A drone's liquid tank hangs between four sloping legs. Design the piece that fixes one corner of the tank to a leg, 480 a year.

Datum: the leg's axis, at the lower face of your part. The leg is a 25 mm tube with a 3.4 mm hole in its side, 4 mm above the datum, square to the direction of the tank: on all four legs it is on the right, looking from the leg toward the tank. The tank has a blind M4 thread 65 mm inboard of the leg's axis. Its washer's underside passes 5.5 mm above the datum there and slopes down, away from the leg, at 18° to the plane square to the leg. The screw comes from below, square to that slope.

Tank, liquid and batteries press down with 125 N per corner in a hard landing. The fitter must be able to slide and turn the part on the leg until the tank's threads line up, then lock it. Spray mix is everywhere.

The part has to move first and hold later, so it is a slit clamp with a tab, milled from 8 mm 6061.

A 32 mm boss surrounds the leg in a 25.2 mm bore. One ear, opposite the tab, has a 1.2 mm slit and an M3 screw. A second M3 thread in the boss's side takes a screw whose tip sits in the leg's hole. The play there lets the collar find the tank's thread, and afterwards the screw keeps it from sliding.

The tab is 16 mm wide and 8 mm thick. Where it leaves the boss it sees 125 × 49 / 171 = 36 MPa in the hard landing. Its end is milled to the tank's 18° slope, so the washer lies flat. From below, an 8 mm spot face leaves 3.5 mm under the screw's head and squares it to the thread.

The model, in FreeCAD:

```python
"""Leg collar. Clamps on a leg; the tank rests on its tab."""

import math
import FreeCAD as App
import Part
from FreeCAD import Vector

CLEAR = {3: 3.4, 4: 4.5}
EDGE = 0.5  # lead-in chamfer
SLIT = 1.2  # of every clamp
KEY_SPOT = (6.4, 0.5)
LEG_SEAT = 25.2
LEG_SPLAY = 16
BOSS_D, EAR_W, EAR_OUT, EAR_SCREW, EAR_BLEND = 32, 12, 24.5, 20, 3.5
SLIT_DISC, SLIT_DISC_AT = 40, 31  # the slitting saw, and its centre from the tube's axis
LEG_COLLAR_T = 8
TAB_W = 16
TAB_HOLE = 65
TAB_DIP = 2.5
TAB_GRIP = 3.5
TAB_SPOT = 8
BELLY_SLOPE = 34
TAB_SEAT = App.Placement(
    Vector(-TAB_HOLE, 0, LEG_COLLAR_T - TAB_DIP),
    App.Rotation(Vector(0, 1, 0), LEG_SPLAY - BELLY_SLOPE),
)  # the end of a collar's tab lies along the belly


def key_seat(at, d):
    """Where the head of a clocking screw bears on a boss of that diameter, along the z of at."""
    return at * App.Placement(Vector(0, 0, d / 2 - KEY_SPOT[1]), App.Rotation())


def key_thread(at, d):
    seat = key_seat(at, d).toMatrix()
    return [
        Part.makeCylinder(KEY_SPOT[0] / 2, 2 * KEY_SPOT[1]).transformed(seat),
        Part.makeCylinder(3 / 2, d / 4, Vector(0, 0, -d / 4)).transformed(seat),
    ]


def boss(ears, height, tab=False):
    """The body of a clamp on a leg: a round boss with an ear at each of these angles."""
    parts = []
    for angle in ears:
        ear = Part.makeBox(EAR_OUT, EAR_W, height, Vector(0, -EAR_W / 2, 0))
        parts.append(ear.rotated(Vector(0, 0, 0), Vector(0, 0, 1), angle))
    if tab:
        r = TAB_W / 2
        a, b = Vector(0, r, 0), Vector(-TAB_HOLE, r, 0)
        c, d = Vector(-TAB_HOLE, -r, 0), Vector(0, -r, 0)
        outline = Part.Wire([
            Part.LineSegment(a, b).toShape(),
            Part.Arc(b, Vector(-TAB_HOLE - r, 0, 0), c).toShape(),
            Part.LineSegment(c, d).toShape(),
            Part.LineSegment(d, a).toShape(),
        ])
        parts.append(Part.Face(outline).extrude(Vector(0, 0, height)))
    body = Part.makeCylinder(BOSS_D / 2, height).multiFuse(parts).removeSplitter()

    def upright_edges(radius):
        return [
            e for e in body.Edges
            if e.BoundBox.ZLength > height / 2
            and abs(math.hypot(e.CenterOfMass.x, e.CenterOfMass.y) - radius) < 0.01
        ]

    body = body.makeFillet(EAR_BLEND, upright_edges(BOSS_D / 2))
    return body.makeFillet(1.5, upright_edges(math.hypot(EAR_OUT, EAR_W / 2)))


def clamp_slit(angle, screws, z0, z1):
    """What the drill, the tap and the slitting saw take from one ear; the screws, at these heights, come from the ear's left."""
    along = Vector(0, 1, 0)
    tools = []
    for z in screws:
        tools.append(Part.makeCylinder(3 / 2, EAR_W + 2, Vector(EAR_SCREW, -EAR_W / 2 - 1, z), along))
        tools.append(Part.makeCylinder(CLEAR[3] / 2, EAR_W / 2 + 1, Vector(EAR_SCREW, 0, z), along))
    tools.append(Part.makeBox(SLIT_DISC, SLIT, z1 - z0, Vector(SLIT_DISC_AT - SLIT_DISC / 2, -SLIT / 2, z0)))
    return [t.rotated(Vector(0, 0, 0), Vector(0, 0, 1), angle) for t in tools]


def leg_seat(z, way, depth):
    """The bore for a leg, with its lead-in, from the face at z."""
    face, inward = Vector(0, 0, z), Vector(0, 0, way)
    return [
        Part.makeCylinder(LEG_SEAT / 2, depth, face, inward),
        Part.makeCone(LEG_SEAT / 2 + EDGE, LEG_SEAT / 2, EDGE, face, inward),
    ]


TO_SIDE = App.Rotation(Vector(1, 0, 0), -90)

collar = boss([0], LEG_COLLAR_T, tab=True)

tools = leg_seat(LEG_COLLAR_T, -1, LEG_COLLAR_T)
tools += clamp_slit(0, [LEG_COLLAR_T / 2], -SLIT_DISC, SLIT_DISC)
tools += key_thread(App.Placement(Vector(0, 0, LEG_COLLAR_T / 2), TO_SIDE), BOSS_D)

tab_tools = [
    Part.makeBox(2 * TAB_W, 2 * TAB_W, LEG_COLLAR_T, Vector(-TAB_W, -TAB_W, 0)),
    Part.makeCylinder(TAB_SPOT / 2, LEG_COLLAR_T, Vector(0, 0, -TAB_GRIP - LEG_COLLAR_T)),
    Part.makeCylinder(CLEAR[4] / 2, 2 * LEG_COLLAR_T, Vector(0, 0, -LEG_COLLAR_T)),
]
tools += [t.transformed(TAB_SEAT.toMatrix()) for t in tab_tools]

for tool in tools:
    collar = collar.cut(tool)

result = collar.removeSplitter()
Part.show(result)
```
